- Carries a robot arm's first link on its reducer, and houses the bearing that steadies a standing shaft. Two a robot, 600 a year.
- Levels in mm from the link's underside, on the shoulder axis.
- Reducer: output face at +4.5, 45 across, eight M3 threads on 34; hollow input shaft 18 across, turning inside it, up to +5.5; fixed body 54 up to +3.5, fixed flange 74, with the threaded ring on it, up to −4.46.
- Link: outside 116, hollow 102, twelve M3 threads on 109, the first 15° from the elbow line. Its floor, 3 thick from the underside down, ends in an arc 116.6 across, round the ring's elbow side only.
- Bearing 12 × 21 × 5, top at +11.5; a still flange starts at +12.
- Still pulley: underside +2.5, hollow 72 up to +13.75.
- Head: top at −12, with a groove 82 in mean diameter, 3 wide, 1.5 deep. A 5 mm pin at radius 47 rises to −6, opposite the elbow at mid-swing.
- Swing 125°, stopped 2° past either end. Peak torque 18 N m.
- Clean room: nothing shed may rise.

Nearly every face is round about one axis, so the ring is turned from 6061-T6; holes and stop track are milled. It is painted on its rim and underside. Spigot, recess, bearing seat, clamped faces and stop track are masked: a coat of 0.05 would more than fill the spigot's 0.02 of air a side.

A recess 45 across and 0.7 deep centres it on the reducer, and a 101.96 spigot centres the link. Eight M3 screws hold it to the output, each with 18 / (0.017 × 8) = 132 N at peak torque. Twelve more go up into the link from below, so the link's top needs no holes for them.

The middle rises in steps of 68, 64 and 46 into the pulley's hollow, 2 clear at the widest. That puts the bearing's seat beside the belt.

Underneath, a rib 1.5 wide reaches 1 into the head's groove with 0.75 of air on either side, a labyrinth that does not rub. A curved track, 6 wide and 4.5 deep, passes 0.5 over the pin. Its ends are the hard stops: 18 / 0.047 = 383 N at peak torque.

The part in build123d (millimetres):

```python
"""Drive ring. Carries a first link on its reducer's output, and steadies the shoulder shaft in a ball bearing."""

import math
from types import SimpleNamespace
from build123d import *

UP, DOWN = 1, -1
CENTRE = [(0, 0)]


def polar(radius, angle, about=(0, 0)):
    return about[0] + radius * math.cos(math.radians(angle)), about[1] + radius * math.sin(math.radians(angle))


def circle_of(diameter, count, start=0, about=(0, 0)):
    return [polar(diameter / 2, start + 360 * k / count, about) for k in range(count)]


def pair(offset, middle=0):
    return middle - offset, middle + offset


REACH_BACK, REACH_OUT = -60, 65  # first link's angle ahead of the line through both shoulders
CLEAR = {2.5: 2.9, 3: 3.4, 4: 4.5, 5: 5.5, 6: 6.6}
COUNTERBORE = {2.5: 5, 3: 6.5, 4: 7.6, 5: 10, 6: 11}
THIN_SHEET = 1.52
SLIP = 0.04
RACE_GRIP = 0.01
LEAD_IN = 0.5  # chamfer on bores and spigots
FINE_EDGE = 0.3
LABYRINTH = SimpleNamespace(rib=1.5, high=2, groove=3, deep=THIN_SHEET)  # at each arm joint a rib runs in a groove without touching
WAVE_14 = SimpleNamespace(od=74, flange=7, bolts=64, count=8, hole=3.5, body=54, depth=26, face=19, end=-32.5, bore=14, shaft=18, output=45, output_bolts=34, thread=3, input=27, input_bolts=20.5)
WAVE_PILOT = 0.7  # depth of the recess that centres a part on a reducer's output
BALL_BEARINGS = {684: (4, 5.6, 9, 4), 6000: (10, 15.1, 26, 8), 6001: (12, 17.1, 28, 8), 6800: (10, 12.9, 19, 5), 6801: (12, 14.9, 21, 5), 6802: (15, 17.9, 24, 5)}  # bore, inner ring, outside, width
PLATE_TOP = 580  # the robot's mounting plate, over the underside of the whole robot
COLUMN_TOP = PLATE_TOP + 179
TRAY_THICK = 13
SEAM_Z = COLUMN_TOP + TRAY_THICK
REDUCER_SEAT = 33.5
SHOULDER_SEAL = 82  # the labyrinth's diameter
REACH_STOP = SimpleNamespace(radius=47, pin=5, length=16, proud=6, track=6, deep=4.5, overrun=2)  # met this many degrees past the controller's limits
FIRST_Z = PLATE_TOP + 240
SHOULDER_RADIUS = 58
FIRST_WALL = 7
RING_THICK, RING_STEP, RING_D = 10, 3.5, 114
RING_BOLTS, RING_SINK = 109, 3.5
RING_SCREWS = circle_of(RING_BOLTS, 12, 15)
OUTPUT_SINK = 3  # for the screws into the reducer
OUTPUT_Z = SEAM_Z + REDUCER_SEAT + WAVE_14.face - FIRST_Z
RING_BOSS, RING_SPIGOT, RING_RIB, RING_STEPS = 11.5, 1.5, 3, ((68, 3), (64, 7.3))


def rod(d, z0, z1, at=CENTRE, on=Plane.XY, mode=Mode.ADD):
    """Cylinders between two levels of the plane `on`."""
    with Locations(*[on.location * Pos(x, y, (z0 + z1) / 2) for x, y in at]):
        Cylinder(d / 2, abs(z1 - z0), mode=mode)


def bore(d, z0, z1, at=CENTRE, on=Plane.XY):
    rod(d, z0, z1, at, on, Mode.SUBTRACT)


def counterbore(size, mouth, seat, end, at, on=Plane.XY):
    bore(CLEAR[size], mouth, end, at, on)
    bore(COUNTERBORE[size], mouth, seat, at, on)


def lead_in(d, mouth, way, at=CENTRE, on=Plane.XY):
    """Chamfers the mouth of a bore that runs `way` from it."""
    with Locations(*places(at, mouth, way, on)):
        Cone(d / 2, d / 2 + LEAD_IN, LEAD_IN, align=(Align.CENTER, Align.CENTER, Align.MAX), mode=Mode.SUBTRACT)


def places(at, z, way=DOWN, on=Plane.XY):
    """Where screws stand: heads at level z, shanks pointing `way`."""
    return [on.location * Pos(x, y, z) * Rot(180 * (way == UP), 0, 0) for x, y in at]


def slab(face, z0, z1, on=Plane.XY, mode=Mode.ADD):
    """A flat outline extruded between two levels of the plane `on`."""
    extrude(on.offset(min(z0, z1)).location * face, amount=abs(z1 - z0), dir=on.z_dir, mode=mode)


def pocket(face, z0, z1, on=Plane.XY):
    slab(face, z0, z1, on, Mode.SUBTRACT)


def labyrinth_rib(d, z, high, at=(0, 0)):
    slab(annulus(d, LABYRINTH.rib, at), z, z + high)


def rim(part, z):
    """The outer edges of the largest flat face at level z."""
    return max((f for f in part.faces().filter_by(Plane.XY) if abs(f.center().Z - z) < 1e-4), key=lambda f: f.area).outer_wire().edges()


def joined(bends):
    """A face from corners, each one point or the three points of an arc, with straight lines between."""
    edges = []
    for bend, following in zip(bends, bends[1:] + bends[:1]):
        if len(bend) == 3:
            edges.append(Edge.make_three_point_arc(*bend))
        if (Vector(bend[-1]) - Vector(following[0])).length > 1e-6:
            edges.append(Edge.make_line(bend[-1], following[0]))
    return Face(Wire(edges))


def disc(d, at=(0, 0)):
    return Pos(*at) * Face(Wire.make_circle(d / 2))


def annulus(d, width, at=(0, 0)):
    """A ring of this mean diameter."""
    return (disc(d + width, at) - disc(d - width, at)).faces()[0]


def stop_track():
    """In the drive ring's underside; its ends are the arm's hard stops."""
    s = REACH_STOP
    half = (REACH_OUT - REACH_BACK) / 2 + s.overrun - math.degrees((s.track - s.pin) / 2 / s.radius)
    ends = pair(half, 180)
    first, last = ([polar(s.track / 2, angle + turn, polar(s.radius, angle)) for turn in turns] for angle, turns in zip(ends, ((180, 270, 0), (0, 90, 180))))
    return joined([first, [first[-1], (-s.radius - s.track / 2, 0), last[0]], last, [last[-1], (s.track / 2 - s.radius, 0), first[0]]])


w, (*_, race, wide) = WAVE_14, BALL_BEARINGS[6801]
with BuildPart() as ring:
    rod(RING_D, -RING_THICK, 0)
    rod(2 * SHOULDER_RADIUS, -RING_STEP, 0)
    for d, high in ((2 * (SHOULDER_RADIUS - FIRST_WALL) - SLIP, RING_SPIGOT), *RING_STEPS, (w.output + 1, RING_BOSS)):
        rod(d, 0, high)
    for z in (0, RING_SPIGOT):
        chamfer(rim(ring, z), FINE_EDGE)
    for d, high in ((w.od + 3, -RING_STEP), (w.body + 2, OUTPUT_Z - WAVE_PILOT), (w.output, OUTPUT_Z), (w.shaft + 1.2, RING_BOSS)):
        bore(d, -RING_THICK, high)
    labyrinth_rib(SHOULDER_SEAL, -RING_THICK, -RING_RIB)
    pocket(stop_track(), -RING_THICK, REACH_STOP.deep - RING_THICK)
    bore(race - RACE_GRIP, RING_BOSS - wide, RING_BOSS)
    lead_in(race - RACE_GRIP, RING_BOSS, DOWN)
    counterbore(3, RING_BOSS, RING_BOSS - OUTPUT_SINK, OUTPUT_Z, circle_of(w.output_bolts, w.count))
    counterbore(3, -RING_THICK, RING_SINK - RING_THICK, 0, RING_SCREWS)

result = ring.part
```
